This part holds a standard-size servo on the side of a robot's frame, its output pointing outward where students can watch it.

Take the centre of a 14 mm hole in the frame's vertical face as datum, x to the right, y up.
- Frame holes, 3.2 mm: x ±6.1, y ±14.8.
- Servo output axis: x 0, y 48. The body, 40 × 20 mm, is centred at x −10 and stands 7 mm proud of its ears. Ear holes, 3.6 mm, are on 48 × 10 mm centres about the body's centre. The ears' outer face lies in the plane of the frame's face.
- Another bracket covers the frame's face left of x −27, up to y 27.
- The frame ends at x 24 and its top is at y 24; a deck lies at y 72.

The servo gives 2 N m at stall. A knock of 50 N may come along its output. Dry room; quantity 1,000 a year.

The ears lie in the plane of the frame's face, so a flat plate bolted to that face has the ears directly behind it, and the body comes through a window. It is laser-cut from 3 mm 5052-H32, tumbled and anodised.

The outline is stepped. Low down it stays right of x −18, clear of the neighbouring bracket. Only above y 35, 8 mm over that bracket, does it reach out to x −39 for the far ear.

The window is 40.6 × 20.6 mm, 0.3 mm clear all round. The M3 ear screws have more play than that, 0.2 mm in the plate's 3.4 mm holes and 0.3 mm in the ears', so the window centres the servo to within 0.3 mm and the screws clamp it. Only 2.7 mm of metal remains above the window, and as little below it left of x −18; the servo's own body stiffens it there.

Stall torque is small work for the four frame screws: 2 N m / (4 × 16 mm) = 31 N each. In the plate's stem the knock governs. At the upper screws 28 mm of width is left, so 50 N × 33 mm / 42 mm³ = 39 MPa.

The most heavily stressed place is the 2.7 mm strip under the window, which carries the far ear. At stall that ear takes up to 2 N m / 48 mm = 42 N. The servo keeps the ends of the 12 mm strip parallel, so it sees 42 N × 6 mm / 3.6 mm³ = 70 MPa. 5052-H32 yields at 160 MPa or more, so both places hold.

The 14 mm hole is repeated, to keep the frame's hole open.

The model, in build123d:

```python
"""Servo plate."""

import math
from build123d import *

CUT = Mode.SUBTRACT
PITCH = 48
HALF = PITCH / 2
WALL = 3
BIG_HOLE = 14
SMALL_HOLE = 3.2
RAY_FROM, RAY_TO = 11, 16
RAY_ANGLES = [45 * k for k in range(8)]
DOT_LONG, DOT_SHORT = RAY_TO * math.cos(math.radians(22.5)), RAY_TO * math.sin(math.radians(22.5))
ROW_NEAR, ROW_FAR = 8, 16
CORNER = 2
M3_CLEAR = 3.4
SERVO_Z = PITCH + HALF
SERVO_BODY = (40, 20, 38)
SERVO_SHIFT = 10
SERVO_HOLES = [(-SERVO_SHIFT + dx, dy) for dx in (-24, 24) for dy in (-5, 5)]  # 48 x 10 centres
SERVO_PLATE = [(-18, -19), (20, -19), (20, 61), (-39, 61), (-39, 35), (-18, 35)]
SERVO_PLATE_SCREWS = [(dx, dy) for dx in (-DOT_SHORT, DOT_SHORT) for dy in (-DOT_LONG, DOT_LONG)]


def polar(radius, angle):
    return radius * math.cos(math.radians(angle)), radius * math.sin(math.radians(angle))


def rounded(corners):
    """An outline through (x, y, radius) corners."""
    with BuildSketch() as sketch:
        Polygon([c[:2] for c in corners], align=None)
        for x, y, radius in corners:
            if radius:
                fillet(sketch.vertices().sort_by_distance((x, y, 0))[0], radius)
    return sketch.sketch


outline = rounded([(*c, CORNER) for c in SERVO_PLATE])
with BuildPart() as part:
    with BuildSketch():
        add(outline)
        Circle(BIG_HOLE / 2, mode=CUT)
        with Locations(SERVO_PLATE_SCREWS + [polar(RAY_FROM, angle) for angle in RAY_ANGLES[::2]]):
            Circle(M3_CLEAR / 2, mode=CUT)
        with Locations((RAY_TO, 0)), GridLocations(0, ROW_NEAR + ROW_FAR - 2, 1, 2):
            SlotCenterToCenter(ROW_FAR - ROW_NEAR, SMALL_HOLE, rotation=90, mode=CUT)
        with Locations((0, SERVO_Z - HALF)):
            with Locations((-SERVO_SHIFT, 0)):
                RectangleRounded(SERVO_BODY[0] + 0.6, SERVO_BODY[1] + 0.6, CORNER / 2, mode=CUT)
            with Locations(SERVO_HOLES):
                Circle(M3_CLEAR / 2, mode=CUT)
    extrude(amount=WALL)

result = part.part
```
